- Sits inside the ceramic stack of an ultrasonic converter, between the live parts and the bolt that clamps them.
- Bolt: M12, at earth potential, passing through the middle.
- Around it: four ceramic rings and four copper electrodes, all with a 15 mm bore, 21.2 mm high together. Half of the electrodes carry up to 1.6 kV.
- Above and below: flat metal masses that the bolt draws together with 42 kN. All of that force must go through the ceramic.
- The rings are stacked over this part by hand and should end up roughly centred.
- Warm: the converter is switched off at 50 °C on its cap. Vibration at 24 kHz.

Without anything in the gap, a ring or electrode could slide 1.5 mm sideways until live copper touches the bolt. A plain tube prevents that and centres the rings at the same time.

PTFE insulates well, stays sound far above the temperatures here, and slides rather than chafes under vibration. The wall is 1.2 mm: 12.2 mm inside, to pass over the bolt, and 14.6 mm outside, so that the rings drop on by hand. Added up, the play lets a ring sit at most 0.3 mm off centre.

Length matters most. At 20.8 mm the sleeve is 0.4 mm shorter than the stack, so the masses close on the ceramic and never on the plastic. The topmost electrode, 0.3 mm thick, therefore lies 0.1 mm above the sleeve's end and is not centred by it. It is earthed like the bolt, so a touch does no harm; its rim is lined up by hand with the ring below before the bolt is tightened. The sleeve is turned and parted off from bar; such a simple tube needs no mould.

The model, in CadQuery:

```python
"""Bolt sleeve."""

import cadquery as cq

PIEZO_T = 5
PIEZOS = 4
SHIM_T = 0.3
STACK_H = PIEZOS * (PIEZO_T + SHIM_T)
SLEEVE_D = 14.6
SLEEVE_BORE = 12.2
SLEEVE_L = STACK_H - 0.4

result = (
    cq.Workplane("XY")
    .circle(SLEEVE_D / 2)
    .circle(SLEEVE_BORE / 2)
    .extrude(SLEEVE_L)
)
```
